Please design the centre pole of a robot's holding electromagnet. It leads 1.66 mWb at the rated pull from the body's back plate up through the coil to the steel being lifted.

All heights are from the tool plate's surface. The body has a Ø25 H7 bore, countersunk 0.5 at its floor, which lies at height 12. Below height 3 that bore belongs to the tool plate's spigot. The coil former's bore is Ø39.5 at its narrowest. The working face is at 75, level with the body's rim.

An M10 × 1.5 screw comes up through the plate on the axis and ends at height 15. It carries the magnet's whole pull, up to 2,850 N. Contact shoes fix to the working face with a central M6 screw, 10 deep. Before any screw is fitted, the pole must stay put in the body while both are ground and plated. Yearly need: 1,000.

Flux sets the diameter. Ø39 has 1,195 mm² and runs at 1.39 T, which mild steel carries easily, and it clears the coil former by 0.25 mm all round. I turn it from annealed S235 bar, so that little pull remains when the current stops.

A 9 mm spigot, 25.045 js7, is 0.014 to 0.056 mm tight in the body's bore. That holds the pole for grinding and plating. A 20° lead-in starts the press, and the 0.4 mm root radius sits inside the bore's countersink, so the shoulder seats fully. In use the M10 screw draws this shoulder on to the floor, and the press carries no pull.

The M10 thread is 15 deep for 12 mm of screw. Where its hole runs up into the pole, 1,116 mm² remain, at 1.49 T. The M6 thread is 12 deep. Both holes are blind and on the axis, so the piece needs only the lathe before it is ground.

The part in build123d (millimetres):

```python
"""Pole."""

import math
from build123d import *

POT_H = 75
BACK = 12  # back plate, with more section at the pole's root than the pole has
CORNER_R = 0.4  # at the pot's floor and under the pole's shoulder
GROOVE_LEAD_IN = 0.3
DRILL_POINT = 140
MOUTH = 0.5  # countersink round the holes in face, floor and back
PILOT_D, PILOT_DEPTH = 25, 3  # H7 through the back plate; the pole leaves this much of it free for the tool plate's h7 spigot
POLE_D = 39
SPIGOT_TIGHT = 0.045
SPIGOT_LEAD_IN, SPIGOT_LEAD_ANGLE = 1, 20
FACE_THREAD, FACE_PITCH = 6, 1  # ISO 261 M6; it would take a pole shoe
FACE_TAPPED, FACE_DRILLED = 12, 16
MOUNT_THREAD, MOUNT_PITCH = 10, 1.5  # ISO 261 M10, for the screw of the robot's tool plate
MOUNT_TAPPED, MOUNT_DRILLED = 15, 20
POLE_L = POT_H - BACK
SPIGOT_D, SPIGOT_L = PILOT_D + SPIGOT_TIGHT, BACK - PILOT_DEPTH
SPIGOT_TIP = SPIGOT_D - 2 * SPIGOT_LEAD_IN * math.tan(math.radians(SPIGOT_LEAD_ANGLE))


def point_length(d):
    """The height of the cone that a drill leaves."""
    return d / 2 / math.tan(math.radians(DRILL_POINT / 2))


def blind_hole(d, depth, drill, drilled):
    """A countersunk hole, from z = 0 downward: drilled, then tapped or reamed to d for that depth."""
    with BuildPart() as hole:
        with BuildSketch(Plane.XZ):
            Polygon((0, 0), (0, -drilled - point_length(drill)), (drill / 2, -drilled), (drill / 2, -depth), (d / 2, -depth), (d / 2, -MOUTH), (d / 2 + MOUTH, 0), align=None)
        revolve(axis=Axis.Z)
    return hole.part


def pole_body():
    """The pole without its holes; z = 0 is its shoulder."""
    with BuildPart() as body:
        with BuildSketch(Plane.XZ) as section:
            Polygon((0, -SPIGOT_L), (SPIGOT_TIP / 2, -SPIGOT_L), (SPIGOT_D / 2, SPIGOT_LEAD_IN - SPIGOT_L), (SPIGOT_D / 2, 0), (POLE_D / 2, 0), (POLE_D / 2, POLE_L), (0, POLE_L), align=None)
            fillet(section.vertices().sort_by_distance((SPIGOT_D / 2, 0))[0], CORNER_R)
            chamfer(section.vertices().group_by(Axis.X)[-1], GROOVE_LEAD_IN)
        revolve(axis=Axis.Z)
    return body.part


body = pole_body()
face_hole = blind_hole(FACE_THREAD, FACE_TAPPED, FACE_THREAD - FACE_PITCH, FACE_DRILLED)
mount_hole = blind_hole(MOUNT_THREAD, MOUNT_TAPPED, MOUNT_THREAD - MOUNT_PITCH, MOUNT_DRILLED)
with BuildPart() as pole:
    add(body)
    with Locations((0, 0, POLE_L)):
        add(face_hole, mode=Mode.SUBTRACT)
    with Locations((0, 0, -SPIGOT_L)):
        add(mount_hole, rotation=(180, 0, 0), mode=Mode.SUBTRACT)

result = pole.part
```
